When a robot vacuum docks, suction must open a door in its bin; at all other times the door stays shut. The datum is the centre of the bin's window, 36 × 18 mm, on its flat outer face. Around it lies a recess 40.4 mm wide, from 11.7 mm below to 16.7 mm above. A fixed 2 mm pin crosses it 12.8 mm above the datum and 2.6 mm out, with a torsion spring over its middle 6.4 mm. The door swings outward by 85° and must stop there, inside a dock mouth 50 mm wide that may be 5 mm off centre. The dock pulls with up to 16 kPa; the robot's own fan pulls inward with 4 kPa. Dust is everywhere, and 100,000 are made yearly.

The robot's own suction helps here: 4 kPa on the window presses the door shut with 2.6 N, so a flat plate on a flat face seals well enough without a gasket that dust would spoil. The dock's 16 kPa starts it open with about 10 N, far more than a light spring resists.

I mould it in ABS. The plate is 39 × 20.9 mm and 1.4 mm thick, overlapping the window by about 1.5 mm all round. At 39 mm it still enters the 50 mm mouth with the robot 5 mm off centre. Two lugs at the ends carry 2.2 mm holes for the pin, loose enough to keep turning in dust, and leave the middle free for the spring. Each lug has a nose reaching 3.4 mm from the pin's axis. At 85° it meets the recess's floor and stops the door, so no extra stop is needed.

The model, in build123d:

```python
"""Flap, shut. y points up and z outward; the datum, the centre of the window's outer face, lies at (0, -2.5, 1.6)."""

import math
from build123d import *

THIN = 1.6
DRAFT = 0.6
PLAY = 0.2
CUT = Mode.SUBTRACT


def polar(radius, angle, start=(0, 0)):
    return start[0] + radius * math.cos(math.radians(angle)), start[1] + radius * math.sin(math.radians(angle))


PORT_W = 44
PORT_WINDOW = (18, -11.5, 6.5)
FLAP_PIN = (10.3, 4.2)
FLAP_OPEN = 85


def rect(x0, x1, y0, y1, r=0):
    with BuildSketch(mode=Mode.PRIVATE) as outline:
        with Locations(((x0 + x1) / 2, (y0 + y1) / 2)):
            RectangleRounded(abs(x1 - x0), abs(y1 - y0), r) if r else Rectangle(abs(x1 - x0), abs(y1 - y0))
    return outline.face()


def disc(centre, d):
    return Face(Wire.make_circle(d / 2)).moved(Location(centre))


def poly(points, r=0):
    with BuildSketch(mode=Mode.PRIVATE) as outline:
        Polygon(*points, align=None)
        if r:
            fillet(outline.vertices(), r)
    return outline.face()


def hull(circles, grow=0):
    """The outline that a band takes round circles (centre, radius), listed anticlockwise."""
    circles = [(c, r + grow) for c, r in circles]
    pairs = list(zip(circles, circles[1:] + circles[:1]))
    normals = [math.degrees(math.atan2(b[1] - a[1], b[0] - a[0]) - math.acos((ra - rb) / math.dist(a, b))) for (a, ra), (b, rb) in pairs]
    edges = []
    for ((a, ra), (b, rb)), before, after in zip(pairs, normals[-1:] + normals, normals):
        edges.append(Edge.make_three_point_arc(*(polar(ra, n, a) for n in (before, before + (after - before) % 360 / 2, after))))
        edges.append(Edge.make_line(polar(ra, after, a), polar(rb, after, b)))
    return Face(Wire(edges))


def rise(outlines, start, end, mode=Mode.ADD, draft=DRAFT, plane=Plane.XY):
    """Extrudes outlines from start to end along the plane's normal; they narrow by the draft on the way."""
    way = plane.z_dir * math.copysign(1, end - start)
    faces = [f.moved(plane.offset(start).location) for outline in (outlines if isinstance(outlines, list) else [outlines]) for f in outline.faces()]
    solids, root = [Solid.extrude(f, way * abs(end - start)) for f in faces], Plane(plane.offset(start).origin, z_dir=way)
    if draft:
        solids = [s.draft([f for f in s.faces() if abs(f.normal_at().dot(way)) < 0.5], root, draft) for s in solids]
    add(solids, mode=mode)


def flat(outlines, start, end, mode=Mode.ADD, plane=Plane.XY):
    rise(outlines, start, end, mode, 0, plane)


ALONG_X = Plane.YZ  # outlines in (y, z), lengths in x


def side_core(outlines, start, end, plane, draft=0):
    """What a side core takes out of a moulding."""
    with BuildPart(mode=Mode.PRIVATE) as core:
        rise(outlines, start, end, draft=draft, plane=plane)
    return core.part


def flap_core(d):
    return side_core(disc(FLAP_PIN, d), PORT_W / 2 + 25, -PORT_W / 2 - 1, ALONG_X)


FLAP_STOP = polar(2.9, FLAP_OPEN - math.degrees(math.asin((FLAP_PIN[1] - THIN - 0.5) / 2.9)), FLAP_PIN)


def flap_lug():
    return hull([(FLAP_PIN, 2.3), (FLAP_STOP, 0.5)])


cored = True

(half, foot, top), (y, z) = PORT_WINDOW, FLAP_PIN
with BuildPart() as flap:
    flat(rect(-half - 1.5, half + 1.5, foot - 1.5, top + 1.4, 1.5), THIN, 3)
    for s in (1, -1):
        flat(flap_lug(), s * 17, s * 20.05, plane=ALONG_X)
        flat(poly([(y - 5.3, 2.9), (y - 5.3, 2), (y, 2), (y - 1, z + 1.9)]), s * 17, s * 20.05, plane=ALONG_X)
    if cored:
        add(flap_core(2 + PLAY), mode=CUT)

result = flap.part
```
